- The removable floor of a pool cleaner's housing. Dirty water enters through it, and it carries the filter bag, which comes out with it.
- Datum: the lid's middle; heights from the pool floor.
- Opening: 332 × 193 mm, rim at height 20. Stay above height 16.
- Flow: 17 m³/h. Dirt must not fall back; soft flaps close the inlets.
- Bag: its mouth has a 5 mm cord hem, to be gripped all round. Rails in the housing pass over the hem at height 42.5.
- Two wire hoops hold the bag up. Each has 4 mm legs 260 mm apart, sprung inward, and they stand 78 mm either side of the centre line.
- Two finger latches, 23 mm wide, slide 14 mm on the centre line, one at each end. Their 16 mm tongues rest on ledges at height 24.2.
- Load: 2 kg of wet sand.
- Sun and chlorine; 4,000 a year.

The lid is a 3 mm ASA plate, 339 × 200 mm, that covers the opening's rim; ASA bears sun and pool water. Low ribs on top centre it.

Two inlets of 124 × 21 mm lie diagonally opposite each other. At 4.72 l/s through 5,208 mm² the water enters at 0.9 m/s. Each inlet is a chimney up to height 41, so sand settles round it and not on its flap. Bosses beside the chimneys take the flaps' screws.

Round the bag's mouth runs a groove between two upstands. It leaves 4 mm for the 5 mm cord beside the cloth, so the cord is squeezed by 1 mm and needs no fastener. Both upstands end at height 42, just under the rails.

Each latch slides in a channel open below, with a slot for its post and a small peg as a detent. A raised well round the slot can be capped against sand. Four sockets hold the hoops; they stand 0.2 mm further out than the legs, which press inward and grip.

The part in CadQuery (millimetres):

```python
"""Bottom lid."""

import math
import cadquery as cq

WALL = 3
DRAFT, SHUT_OFF = 0.6, 4  # the lean of moulded walls, and of the edges along which a mould's halves shut on each other
THIN_FILLET = 1.2
RIB_FILLET = 0.6
SMALL_PILOT = 2.3  # for thread-forming screws 2.9
BOSS, SMALL_BOSS = 8.6, 7
COLLAR_D, SQUEEZE = 5.4, 0.8  # a screw through a soft flap seats on a collar of this share of its thickness
RIM_Z = 20
OPENING_Y = 96.5
DIRECTOR_H = 0.4  # height of the weld ridge at each end of the housing's middle part; it melts, and the end cap sinks by as much
LID_L = 339
LID_W = 200
LID_R = 14
LID_PLAY = 0.4  # at each end, in the welded housing, whose caps have sunk by the height of the ridges
BORDER_W, BORDER_STEP = 4, 0.6
UPSTAND_L, UPSTAND_W, UPSTAND_Z, UPSTAND_T = 305, 177, 42, 2.1
CORD_D, CORD_SQUEEZE, CORD_Z = 5, 1, 35  # the bag's hem cord, pressed into a groove round the upstand
INTAKE_AT, INTAKE_L, INTAKE_W, INTAKE_Z = (57, 53), 124, 21, 41
FLAP_T, FLAP_SCREWS, FLAP_SCREW_Y = 1.5, (-45, 45), -18.5  # about the intake's middle
LATCH_X = 116
LATCH_W = 23
LATCH_TRAVEL = 14
LATCH_POST_X, CHANNEL_X, CHANNEL_Z = 143, LATCH_X - LATCH_TRAVEL, 29
HOOD_W = 13
DETENT_X = 121
DETENT_D = 4
DETENT_H = 1.6
HOOP_X = 130
HOOP_Y = 78
HOOP_D = 4
BAG_T = 1
BAG_HEM_Z = 32


def slope(degrees):
    return math.tan(math.radians(degrees))


def box(u0, u1, v0, v1, r=0):
    return u0, u1, v0, v1, r


def rect(width, height, r=0):
    return box(-width / 2, width / 2, -height / 2, height / 2, r)


def slot(length, width):
    return rect(length, width, width / 2 - 0.01)


def pair(u, v):
    return [(-u, v), (u, v)]


def pad(shape, start, end, taper=0.0, inset=0.0):
    """Extrudes a rectangle from start to end, narrowing by taper, with its edge moved inward by inset."""
    u0, u1, v0, v1, r = shape
    outline = cq.Sketch().rect(abs(u1 - u0) - 2 * inset, abs(v1 - v0) - 2 * inset)
    if r:
        outline = outline.vertices().fillet(max(r - inset, 0.3))
    plane = cq.Plane(((u0 + u1) / 2, (v0 + v1) / 2, start), (1, 0, 0), (0, 0, math.copysign(1, end - start)))
    return cq.Workplane(plane).placeSketch(outline).extrude(abs(end - start), taper=taper)


def cone(d, start, end, taper, inset=0.0):
    """A round pad, of diameter d at its start."""
    r, height = d / 2 - inset, abs(end - start)
    way = cq.Vector(0, 0, math.copysign(1, end - start))
    return cq.Workplane(obj=cq.Solid.makeCone(r, r - height * slope(taper), height, cq.Vector(0, 0, start), way))


def flare(body, skirt, root):
    """Rounds the corner between a body and the wall that it stands on; the skirt stands in for that wall."""
    joint = body.union(skirt)
    wall = joint.faces("|Z").faces("<Z[1]").val()
    return joint.newObject(wall.innerWires()[0].Edges()).fillet(root).cut(skirt)


def rooted_pad(shape, end, taper, root, inset=0.0):
    skirt = pad(shape, RIM_Z, RIM_Z - WALL, inset=inset - 2 * root)
    return flare(pad(shape, RIM_Z, end, taper, inset), skirt, root)


def rooted_post(d, end, root):
    skirt = cq.Workplane("XY", origin=(0, 0, RIM_Z)).circle(d / 2 + 2 * root).extrude(-WALL)
    return flare(cone(d, RIM_Z, end, DRAFT), skirt, root)


def copies(body, at):
    return cq.Workplane("XY").pushPoints(at).eachpoint(lambda loc: body.val().moved(loc))


INTAKES = [INTAKE_AT, (-INTAKE_AT[0], -INTAKE_AT[1])]
HOOP_SOCKETS = [(a * (HOOP_X + 0.2), b * HOOP_Y) for a in (-1, 1) for b in (-1, 1)]
UPSTAND = rect(UPSTAND_L, UPSTAND_W, 0.5)
HEM_GAP = CORD_D - CORD_SQUEEZE
HEM_GROOVE = rect(UPSTAND_L + 2 * (BAG_T + HEM_GAP), UPSTAND_W + 2 * (BAG_T + HEM_GAP), HEM_GAP + 1)
HOOD, HOOD_X = rect(HOOD_W + LATCH_TRAVEL, HOOD_W, 2), LATCH_POST_X - LATCH_TRAVEL / 2
CHANNEL_END, CHANNEL_Y, LID_WALL = LID_L / 2 - 4, LATCH_W / 2 + 0.4, 2.5
HOOP_FOOT_Z, FLAP_COLLAR = RIM_Z + 2, FLAP_T * SQUEEZE


def make_bottom_lid():
    under = RIM_Z - WALL
    flap_screws = [(s * (INTAKE_AT[0] + x), s * (INTAKE_AT[1] + FLAP_SCREW_Y)) for s in (-1, 1) for x in FLAP_SCREWS]

    lid = pad(rect(LID_L, LID_W, LID_R), RIM_Z, under + BORDER_STEP, 2).faces("<Z").edges().fillet(1.2)
    lid = lid.union(pad(rect(LID_L, LID_W, LID_R), under + BORDER_STEP, under, 20, BORDER_W))

    # the groove for the bag's hem, all round the upstand, with a lead-in
    groove = pad(HEM_GROOVE, UPSTAND_Z, RIM_Z, DRAFT, (CORD_Z - UPSTAND_Z) * slope(DRAFT))
    inside = pad(rect(UPSTAND_L - 2 * UPSTAND_T, UPSTAND_W - 2 * UPSTAND_T, 2), UPSTAND_Z, RIM_Z, DRAFT)
    lid = (
        lid.union(rooted_pad(HEM_GROOVE, UPSTAND_Z, DRAFT, RIB_FILLET, -UPSTAND_T - 0.3))
        .cut(groove.faces("<Z").edges().fillet(THIN_FILLET))
        .cut(pad(HEM_GROOVE, UPSTAND_Z, UPSTAND_Z - 1.5, 30, -0.8))
        .union(rooted_pad(UPSTAND, UPSTAND_Z, DRAFT, THIN_FILLET, (RIM_Z - BAG_HEM_Z) * slope(DRAFT)))
        .cut(inside.faces("<Z").edges().fillet(THIN_FILLET))
    )

    for side in (-1, 1):  # ribs in the groove stop the hem, and those outside it centre the lid in the opening
        x, y, wide = side * UPSTAND_L / 2, side * UPSTAND_W / 2, side * (BAG_T + HEM_GAP + 1)
        end = side * (LID_L / 2 - WALL - DIRECTOR_H - LID_PLAY)
        lid = (
            lid.union(copies(pad(box(-0.9, 0.9, y - side, y + wide), RIM_Z, BAG_HEM_Z, DRAFT), [(70 * k, 0) for k in range(-2, 3)]))
            .union(copies(pad(box(x - side, x + wide, -0.9, 0.9), RIM_Z, BAG_HEM_Z, DRAFT), [(0, -60), (0, 60)]))
            .union(copies(pad(box(-1, 1, y + wide, side * (OPENING_Y - 0.2)), RIM_Z, RIM_Z + 8, 1), pair(100, 0)))
            .union(copies(pad(box(x + wide, end, -1, 1), RIM_Z, RIM_Z + 8, 2), [(0, -60), (0, 60)]))
        )

    # intake chimneys, and the bosses of their flaps
    chimney = rooted_pad(rect(INTAKE_L + 2 * LID_WALL, INTAKE_W + 2 * LID_WALL, 2.5), INTAKE_Z, DRAFT, THIN_FILLET)
    tip, depth = INTAKE_Z + FLAP_COLLAR, 21
    collar = cone(COLLAR_D, INTAKE_Z, tip, DRAFT, -FLAP_COLLAR * slope(DRAFT))
    # drafted holes for thread-forming screws, of their size halfway down, with a lead-in
    pilot = cone(SMALL_PILOT, tip, tip - depth, DRAFT, -depth / 2 * slope(DRAFT))
    lead_in = cone(SMALL_PILOT + 1.2, tip, tip - 0.6, 45)
    lid = (
        lid.union(copies(chimney, INTAKES))
        .cut(copies(pad(rect(INTAKE_L, INTAKE_W, 1), under, INTAKE_Z, DRAFT), INTAKES))
        .union(copies(rooted_post(SMALL_BOSS + 0.8, INTAKE_Z, RIB_FILLET), flap_screws))
        .union(copies(collar, flap_screws))
        .cut(copies(pilot, flap_screws))
        .cut(copies(lead_in, flap_screws))
    )

    # sockets for the hoops, a little further apart than their legs
    lid = lid.union(copies(rooted_post(BOSS + 0.8, UPSTAND_Z - 2, RIB_FILLET), HOOP_SOCKETS))
    lid = lid.cut(copies(cone(HOOP_D + 0.2, HOOP_FOOT_Z, UPSTAND_Z - 2, -DRAFT), HOOP_SOCKETS))

    # a channel for each latch, with a slot for its post, a well round the slot that a hood shuts against the sand, and a peg for its detent
    for side in (-1, 1):
        cover = box(side * (CHANNEL_X - WALL), side * CHANNEL_END, -CHANNEL_Y - WALL, CHANNEL_Y + WALL)
        channel = pad(box(side * (CHANNEL_X - 0.08), side * (LID_L / 2 + 2), -CHANNEL_Y, CHANNEL_Y), under, CHANNEL_Z, DRAFT)
        lid = lid.union(rooted_pad(cover, CHANNEL_Z + LID_WALL, SHUT_OFF, THIN_FILLET))
        lid = lid.cut(channel.faces(">Z").edges().fillet(THIN_FILLET))
    detent = cq.Workplane("XY", origin=(0, 0, CHANNEL_Z)).circle(DETENT_D / 2).extrude(-DETENT_H)
    return (
        lid.cut(copies(pad(slot(LATCH_TRAVEL + 8.1, 8.5), CHANNEL_Z, CHANNEL_Z + LID_WALL), pair(HOOD_X, 0)))
        .union(copies(pad(HOOD, CHANNEL_Z + LID_WALL, UPSTAND_Z, DRAFT, -UPSTAND_T), pair(HOOD_X, 0)))
        .cut(copies(pad(HOOD, UPSTAND_Z, CHANNEL_Z + LID_WALL, DRAFT), pair(HOOD_X, 0)))
        .union(copies(detent, pair(DETENT_X, 0)))
    )


result = make_bottom_lid()
```
